- A ring that springs press against a brake's lining and a magnet pulls back by 0.25 mm.
- Datum: its friction face and the shaft's axis; distances to the rear, angles anticlockwise from the right as seen from the rear.
- In front: lining 44 to 62 mm across. The rotor's 33 mm collar reaches 3 mm past the datum.
- Through the middle: 28 mm splines. Around it: an 80 mm bore.
- Behind, at 6.25 mm when braked: magnet poles 29.5 to 45 mm and 63 to 79.4 mm across, and six springs on a 71 mm circle, 376 N in all.
- Three fixed 8 mm posts on that circle at 30, 150 and 270° take its torque, up to 4.2 N·m.
- Two 4 mm shoulder screws pass through at 15 and 195°.
- A flag is screwed to the rim at the top, 39 mm from the axis: two M3 screws, 3 mm behind the datum, 6 mm apart.
- 20 strokes a minute. 1,500 a year.

It has to conduct flux and also wear slowly as a friction face. Mild steel does the first. Case hardening and grinding both faces does the second, with the M3 threads kept soft.

The blank is laser cut from plate and finishes 6 mm thick, 79 mm across and 29.5 mm in the bore, clear of the splines. The rotor's collar would hit it, so a recess 34 mm wide and 3.5 mm deep is cut in the front only. The 2.5 mm left behind it keeps the whole inner pole covered.

Three open notches, 8.3 mm wide, straddle the posts. They are milled to position, because their sides share the torque: 4.2 N·m / 35.5 mm / 3 = 39 N each. Their ends stay clear of the posts, so only the sides bear. The shoulder screws get 5 mm holes, and a flat at 39 mm seats the flag.

CAD program (FreeCAD, mm):

```python
"""Armature. z = 0 is the friction face."""

import math
import FreeCAD as App
import Part
from FreeCAD import Vector

POINT = 140  # drill point
THREADS = {3: (0.5, 2.5), 4: (0.7, 3.3), 5: (0.8, 4.2), 6: (1, 5), 12: (1.5, 10.5), 16: (1.5, 14.5)}  # pitch, tap drill
ARMATURE_D, ARMATURE_T = 79, 6
ARMATURE_FLAT = 39  # seat of the switching flag
ARMATURE_TAP = (6, 8)
COLLAR_ROOM_D, COLLAR_ROOM_H, COLLAR_ROOM_R = 34, 3.5, 0.8  # in the armature, for the rotor's collar; behind it the whole inner pole is covered
MAGNET_BORE = 29.5
POLE_CIRCLE = 71  # springs, spacers and retaining screws
SPACER_ANGLES = (30, 150, 270)
RETAINER_ANGLES = (15, 195)
NOTCH_W, NOTCH_AT = 8.3, POLE_CIRCLE / 2 - 0.3  # only the notches' sides bear on the spacers
RETAINER_HOLE = 5
FLAG_HOLES = (-3, 3)
UP = Vector(0, 0, 1)
DOWN = Vector(0, 0, -1)


def polar(r, angle):
    return r * math.cos(math.radians(angle)), r * math.sin(math.radians(angle))


RETAINERS = [polar(POLE_CIRCLE / 2, a) for a in RETAINER_ANGLES]


def circles(shape, d, z):
    """The round edges of one diameter at the height given."""
    return [e for e in shape.Edges
            if isinstance(e.Curve, Part.Circle)
            and math.isclose(e.Curve.Radius, d / 2)
            and abs(e.CenterOfMass.z - z) < 1e-6]


def drilled(d, depth, mouth=None, mouth_depth=0):
    """A blind hole down from z = 0, with its drill point; the first part may be tapped or reamed to a larger size."""
    tip = d / 2 / math.tan(math.radians(POINT / 2))
    hole = Part.makeCylinder(d / 2, depth, Vector(), DOWN)
    hole = hole.fuse(Part.makeCone(d / 2, 0, tip, Vector(0, 0, -depth), DOWN))
    if mouth:
        hole = hole.fuse(Part.makeCylinder(mouth / 2, mouth_depth, Vector(), DOWN))
    return hole.removeSplitter()


def tapped(size, depths):
    return drilled(THREADS[size][1], depths[1], size, depths[0])


def facing(origin, normal):
    """The place of a hole or screw on a face that looks along normal."""
    return App.Placement(origin, App.Rotation(UP, normal))


def notches(width, inner):
    """Three notches, open to the rim, round the spacers' places; inner: the radius at which their ends are centred."""
    r = width / 2
    end = Part.Arc(Vector(inner, r, 0), Vector(inner - r, 0, 0), Vector(inner, -r, 0)).toShape()
    sides = Part.makePolygon([
        Vector(inner, -r, 0),
        Vector(inner + width, -r, 0),
        Vector(inner + width, r, 0),
        Vector(inner, r, 0),
    ])
    notch = Part.Face(Part.Wire([end] + sides.Edges)).extrude(Vector(0, 0, ARMATURE_T))
    return [notch.rotated(Vector(), UP, a) for a in SPACER_ANGLES]


armature = Part.makeCylinder(ARMATURE_D / 2, ARMATURE_T)
armature.rotate(Vector(), UP, SPACER_ANGLES[0])  # the rim's seam falls in a notch
armature = armature.cut(Part.makeCylinder(MAGNET_BORE / 2, ARMATURE_T))
armature = armature.cut(Part.makeCylinder(COLLAR_ROOM_D / 2, COLLAR_ROOM_H))
armature = armature.makeFillet(COLLAR_ROOM_R, circles(armature, COLLAR_ROOM_D, COLLAR_ROOM_H))

for notch in notches(NOTCH_W, NOTCH_AT):
    armature = armature.cut(notch)
armature = armature.cut(Part.makeBox(ARMATURE_D, ARMATURE_T, ARMATURE_T, Vector(-ARMATURE_D / 2, ARMATURE_FLAT, 0)))

for x, y in RETAINERS:
    armature = armature.cut(Part.makeCylinder(RETAINER_HOLE / 2, ARMATURE_T, Vector(x, y, 0)))

for x in FLAG_HOLES:
    hole = tapped(3, ARMATURE_TAP)
    hole.Placement = facing(Vector(x, ARMATURE_FLAT, ARMATURE_T / 2), Vector(0, 1, 0))
    armature = armature.cut(hole)

result = armature.removeSplitter()
Part.show(result)
```
